This part closes the undriven end of a pool cleaner's brush roller and is its axle there. All positions count outward from the tube's end.

- Tube: 40 mm outside, 35 mm bore, with four inner lands at 90 degrees, each 10 mm wide and reaching in to a radius of 15.7 mm.
- Soft brush mats lie round the tube up to its end, with a base 44 mm across. They mustn't creep off endways.
- Bearing bush: from 2.9 to 23.2 mm, with a bore of 15.3 mm that narrows outward by 0.6 degrees a side. Its flange comes first.
- Past the bush stands a wall, from 25.2 to 28.2 mm, with a slot 16.3 mm wide for the axle.
- A wheel turns 36 mm out.
- Load: up to 85 N across the axle when the brush jams; otherwise 120 rpm, in gritty pool water.
- The tube must fill as the machine sinks, and empty as it is lifted out.
- Volume: 60,000 a year.

The bush's bore narrows at 0.6 degrees, which is also a good draft for a mould. So the journal is moulded to nearly the same slope, 0.67 degrees, starting at 15 mm, and without machining the gap only grows outward from about 0.16 to 0.2 mm a side. It runs right through the bush and ends at 28.2 mm, clear of the wheel.

PBT-GF30 is stiff and hardly swells in water, so the fit lasts. The part is hollow from the tube's side, with walls of 2 to 3 mm that cool without sinks. At 85 N the journal sees only about 3 MPa.

Inside the tube, ribs straddle each land, so the plug turns with the tube and can't wear its seat. They press in with 0.04 mm over the first 8 mm, then taper to guide the plug in.

The flange is 44 mm across and 2.5 mm thick, and so covers the ends of the mats. Four holes through it, between the ribs, let air and water pass.

CAD program (FreeCAD, mm):

```python
"""Idle plug."""

import math
import FreeCAD as App
import Part
from FreeCAD import Vector

DRAFT = 0.6
SIDES = (1, -1)
TUBE_BORE = 35
KEYS = 4
KEY_WIDTH = 10
KEY_HEIGHT = 1.8
PLUG_LENGTH = 22
PLUG_FLANGE = 2.5
ROLLER_HALF = 131
SLEEVE_R = 22
ROLLER_JOURNAL = 15
DISC_FACE = 159.2


def rectangle(u0, u1, v0, v1, z):
    return Part.makePolygon([Vector(u0, v0, z), Vector(u1, v0, z), Vector(u1, v1, z), Vector(u0, v1, z), Vector(u0, v0, z)])


def lean(length, draft=DRAFT):
    return abs(length) * math.tan(math.radians(draft))


def turned(*corners):
    """A body of revolution about z, through corners (r, z)."""
    points = [Vector(r, 0, z) for r, z in corners]
    face = Part.Face(Part.makePolygon(points + points[:1]))
    return face.revolve(Vector(0, 0, 0), Vector(0, 0, 1), 360)


def fin(x0, x1, y, thick, root, tip, draft=DRAFT):
    """A rib along x from x0 to x1, centred on y, thick at its root."""
    inset = lean(tip - root, draft)
    y0, y1 = y - thick / 2, y + thick / 2
    return Part.makeLoft([rectangle(x0, x1, y0, y1, root),
                          rectangle(x0 + inset, x1 - inset, y0 + inset, y1 - inset, tip)], True, True)


def around(shape, start=0):
    """Copies of the shape at every key, the first one turned by start."""
    return [shape.rotated(Vector(0, 0, 0), Vector(0, 0, 1), start + k * 360 / KEYS) for k in range(KEYS)]


journal = ROLLER_JOURNAL
length = DISC_FACE - ROLLER_HALF

core = TUBE_BORE / 2 - KEY_HEIGHT - 0.3
ribs = [fin(core - 3, TUBE_BORE / 2 + 1, t * (KEY_WIDTH / 2 + 1.25), 2.4, 0.5, -PLUG_LENGTH + 1) for t in SIDES]
grip = turned((0, 1), (TUBE_BORE / 2 + 0.04, 1), (TUBE_BORE / 2 + 0.04, -8), (TUBE_BORE / 2 - 0.6, -PLUG_LENGTH), (0, -PLUG_LENGTH))

plug = turned((0, -PLUG_LENGTH), (core - 0.3, -PLUG_LENGTH), (core, 0), (SLEEVE_R, 0), (SLEEVE_R, PLUG_FLANGE), (journal / 2, PLUG_FLANGE),
              (journal / 2 - lean(length), length - 0.6), (journal / 2 - 1, length), (0, length))
plug = plug.fuse([r for rib in ribs for r in around(rib.common(grip))]).removeSplitter()

slot = Part.makeBox(3.4, 6.4, PLUG_FLANGE + 2, Vector(core + 0.2, -3.2, -1))
slot = slot.makeFillet(1.2, [e for e in slot.Edges if e.BoundBox.ZLength > 1])
plug = plug.cut(around(slot, 180 / KEYS))

bore = turned((0, -PLUG_LENGTH), (core - 2.3, -PLUG_LENGTH), (core - 2.6, -0.2), (journal / 2 - 2.7, -0.2),
              (journal / 2 - 2.7 - lean(length), length - 3), (0, length - 3))
plug = plug.cut(bore)

result = plug.removeSplitter()
Part.show(result)
```
